The servo in a robot's gripper stands upside down on a plate, with its ears on the plate's top face. This piece presses on the ears from above. Origin: the middle of the servo case, which is also the middle of the wrist axis.

- Case 12.2 mm wide, 22.8 mm long; ears equally wide, 2.5 mm thick and 32.3 mm from tip to tip. It passes through, with a 3.6 × 1.2 mm lead standing out of its front end.
- Two upright lugs, 3 mm thick and 13.5 mm long, also pass through. They lie 6.2 to 9.2 mm to each side. The right one rests on this piece's top face by shoulders 16.5 mm long; the left one's, 22.6 mm long, are caught beneath it.
- Four M3 screws into the plate at ±8.6 mm across and ±15.2 mm along.
- M3 wrist screws come in from both sides, on the crosswise line through the origin, halfway up the ears. They end just short of the case.
- The forearm leaves 11.9 mm to the left, a link 12.3 mm to the right.

The maker, a small laser-cutting shop, needs 500 a year. The gripper's weight loads the shoulder, so keep it small.

The wrist screws are the awkward neighbours. They are 3 mm thick and run through a 2.5 mm gap. A groove 2.4 mm wide and 0.3 mm deep is engraved across the face on the ears. With a like groove in the plate, the gap becomes 3.1 mm.

The outline is 23.6 × 36.8 mm, which leaves 0.1 mm to the forearm. Its 3.2 mm corners are concentric with the 3.2 mm screw holes, so the wall is an even 1.6 mm. That is thin, and it suits only light clamping.

One window takes the case with 0.15 mm of clearance. It widens to 18.6 mm over the lugs' length, where 2.5 mm of sheet is left outside. A notch at the front lets the collar pass the lead. Laser-cut 3 mm acrylic keeps it to a few grams.

The model, in build123d:

```python
"""Gripper collar, drawn upside down: z = 0 is its top face, 4.25 mm above the middle of the wrist axis, and z = T lies on the ears. The front is at -y.
Names that end in _X are places across the whole arm, measured from its base axis."""

from build123d import *

STOCK = 3  # cast acrylic sheet, bought 2.8 to 3.2 thick
T = STOCK  # set to the batch's measured thickness before cutting: slots, layers and feeds follow it
FIT = 0.2  # play of a tab in its slot
PLAY = 0.1  # end play on each side of a swinging piece, set with its screw before the nut is tightened
FREE = 3.2  # hole in which an M3 screw turns
SERVO_L, SERVO_W = 22.8, 12.2
EAR_T = 2.5
WINDOW = (SERVO_L + 0.3, SERVO_W + 0.3)
LEAD_NOTCH = (2, 5.4)
HORN_SEAT = 13.2  # the piece that a horn drives lies under its arms, round the hub
INNER_X = 23
SIDE_SERVO_X = INNER_X + T + EAR_T
CRANK_X = SIDE_SERVO_X - HORN_SEAT
RIGHT_BAR_X = -CRANK_X - T
LEFT_BAR_X = CRANK_X - 3 * (max(T, STOCK) + 2 * PLAY)  # room for bar, forearm and drive link, and for the shoulder's lock nut
LEFT_FOREARM_X = LEFT_BAR_X + T + PLAY
RIGHT_FOREARM_X = RIGHT_BAR_X - PLAY - T
TRIANGLE_X = RIGHT_FOREARM_X - PLAY - T
FRONT_LINK_X = TRIANGLE_X + 2 * T + PLAY
TALL_LUG_X = FRONT_LINK_X + 2 * T + PLAY
LUG_IN = SERVO_W / 2 + PLAY  # lugs from the gripper's middle
HAND_X = TALL_LUG_X + T + LUG_IN
HAND_W = 2 * (LEFT_FOREARM_X - PLAY - HAND_X)
HAND_HALF, HAND_SCREWS = 18.4, (17.2, 30.4)
CHEEK = HAND_X - RIGHT_FOREARM_X - T - PLAY
LUG_TAB = 13.5
WRIST_GROOVE = (2.4, 0.3)  # width and depth: lets the wrist screws pass between collar and plate


def span(x0, x1, y0, y1, grow=0.0):
    """A rectangle between two x and two y."""
    return Pos((x0 + x1) / 2, (y0 + y1) / 2) * Face.make_rect(abs(x1 - x0) + grow, abs(y1 - y0) + grow)


def hand_window():
    """The servo's window, opened on each side for a wrist lug."""
    with BuildSketch() as s:
        Rectangle(WINDOW[1], WINDOW[0])
        Rectangle(2 * (LUG_IN + T) + FIT, LUG_TAB + FIT)
    return s.sketch


def wrist_groove():
    """Engraved across the face that bears on the servo's ears."""
    with BuildPart() as part:
        with BuildSketch(Plane.XY.offset(T)):
            Rectangle(2 * CHEEK, WRIST_GROOVE[0])
        extrude(amount=-WRIST_GROOVE[1])
    return part.part


with BuildPart() as part:
    with BuildSketch():
        RectangleRounded(HAND_W, 2 * HAND_HALF, 3.2)
        add(hand_window(), mode=Mode.SUBTRACT)
        add(span(-LEAD_NOTCH[1] / 2, LEAD_NOTCH[1] / 2, -WINDOW[0] / 2 - LEAD_NOTCH[0], 0), mode=Mode.SUBTRACT)  # the lead passes here
    extrude(amount=T)
    add(wrist_groove(), mode=Mode.SUBTRACT)
    with GridLocations(*HAND_SCREWS, 2, 2):
        Hole(FREE / 2)

result = part.part
```
